This bar joins the plus pole of one battery cell to the minus pole of the next. It carries 280 A through a complete discharge of 68 minutes, without cooling.

Datum is the point midway between the two poles, level with their tops; millimetres. The poles are aluminium, 16 in diameter, and 74.5 apart. That distance changes a little as the cells swell, and the joints on the poles must not be torn. A plastic channel leaves 41.5 across the bar and 73.7 to each side of the datum along it; a cover film lies 8.4 above the pole tops. A small fuse for the voltage tap has a nickel tab, 4 wide, that is welded to the bar's top at 20 from the datum.

The cells reach about 52 °C in a dry case. With five bars in each battery, we need 150,000 a year.

The poles are aluminium, so the bar is too: 1350 conducts well and can be laser welded to them without a joint of two metals. At 150,000 a year it comes off a progressive die, and stays bare for the weld.

It is 40 x 3.04 mm, which gives 280 / 121.6 = 2.3 A/mm2, and 2.7 across the 6 mm hole over each pole. Between the poles it loses 280² x 0.000018 ohm = 1.4 W, little enough without cooling. The width leaves 0.75 on each side in the channel.

A flat bar would pass every movement of the cells on to the welds. I put a hump in the middle, 4 high with flanks at 30°, which flexes instead. Its top is at 7.04, 1.4 below the cover film.

The ends run 16 past the pole centres, 8 beyond the poles' edges. Between hump and pole the bar is flat, and the fuse tab sits there.

CAD program (build123d, mm):

```python
"""Series busbar."""

from collections import namedtuple
from math import radians, tan
from build123d import *

def slope(degrees):
    return tan(radians(degrees))


SIDES = (-1, 1)
WIDTH = 670
CELL_T = 71.7
CELL_GAP = 2.8
CELL_PITCH = CELL_T + CELL_GAP
BUSBAR_W, BUSBAR_T, BUSBAR_END, WELD_HOLE, BEND_R, BEND_K = 40, 3.04, 16, 6, 4, 0.43
HUMP_W = 10
HUMP_H = 4
HUMP_ANGLE = 30
BAR_CORNER = 3
Bar = namedtuple("Bar", "plane t path outline holes r", defaults=[BEND_R])
Leg = namedtuple("Leg", "plane start end turn")


def bar_legs(bar):
    """Each flat leg: the plane in which the blank lies there, its stretch of the blank, and the bend that follows."""
    corners = [bar.plane.from_local_coords(corner) for corner in bar.path]
    ways = [(b - a).normalized() for a, b in zip(corners, corners[1:])]
    turns = [a.get_signed_angle(b, bar.plane.z_dir) for a, b in zip(ways, ways[1:])] + [0]
    legs, start, before = [], 0, 0
    for a, b, way, turn in zip(corners, corners[1:], ways, turns):
        after = (bar.r + bar.t / 2) * slope(abs(turn) / 2)
        end = start + (b - a).length - before - after
        legs.append(Leg(Plane(a + way * (before - start), x_dir=way, z_dir=way.cross(bar.plane.z_dir)), start, end, turn))
        start, before = end + radians(abs(turn)) * (bar.r + BEND_K * bar.t), after
    return legs


def in_blank(bar, point):
    """Where a point of the bent bar lies in its flat blank."""
    for leg in bar_legs(bar):
        flat = leg.plane.to_local_coords(Vector(point))
        if abs(flat.Z) < 0.01 and leg.start - 0.01 < flat.X < leg.end + 0.01:
            return flat.X, flat.Y


def straight_bar(plane, t, w, path, holes):
    """A bar of one width; each hole is a point of the path and a diameter."""
    at = lambda point, across: plane.from_local_coords((*point, across))
    return Bar(plane, t, path, [at(path[0], -w / 2), at(path[-1], -w / 2), at(path[-1], w / 2), at(path[0], w / 2)], [(at(point, 0), d) for point, d in holes])


def series_busbar():
    """The hump lets the cells swell."""
    end, foot, z = CELL_PITCH / 2 + BUSBAR_END, HUMP_W / 2 + HUMP_H / slope(HUMP_ANGLE), BUSBAR_T / 2
    path = [(-end, z), (-foot, z), (-HUMP_W / 2, z + HUMP_H), (HUMP_W / 2, z + HUMP_H), (foot, z), (end, z)]
    return straight_bar(Plane.XZ, BUSBAR_T, BUSBAR_W, path, [((side * CELL_PITCH / 2, z), WELD_HOLE) for side in SIDES])


bar = series_busbar()

with BuildSketch() as blank:
    Polygon(*[in_blank(bar, corner) for corner in bar.outline], align=None)
    fillet(blank.vertices(), BAR_CORNER)
    for centre, d in bar.holes:
        with Locations(in_blank(bar, centre)):
            Circle(d / 2, mode=Mode.SUBTRACT)
with BuildPart() as piece:
    for leg in bar_legs(bar):
        with BuildSketch(leg.plane):
            add(blank.sketch)
            with Locations(((leg.start + leg.end) / 2, 0)):
                Rectangle(leg.end - leg.start, 2 * WIDTH, mode=Mode.INTERSECT)
        flat = extrude(amount=bar.t / 2, both=True, mode=Mode.PRIVATE)
        add(flat)
        if leg.turn:
            hand = 1 if leg.turn > 0 else -1
            centre = leg.plane.from_local_coords((leg.end, 0, -hand * (bar.r + bar.t / 2)))
            revolve(flat.faces().group_by(Axis(centre, leg.plane.x_dir))[-1], Axis(centre, bar.plane.z_dir * hand), abs(leg.turn))

result = piece.part
```
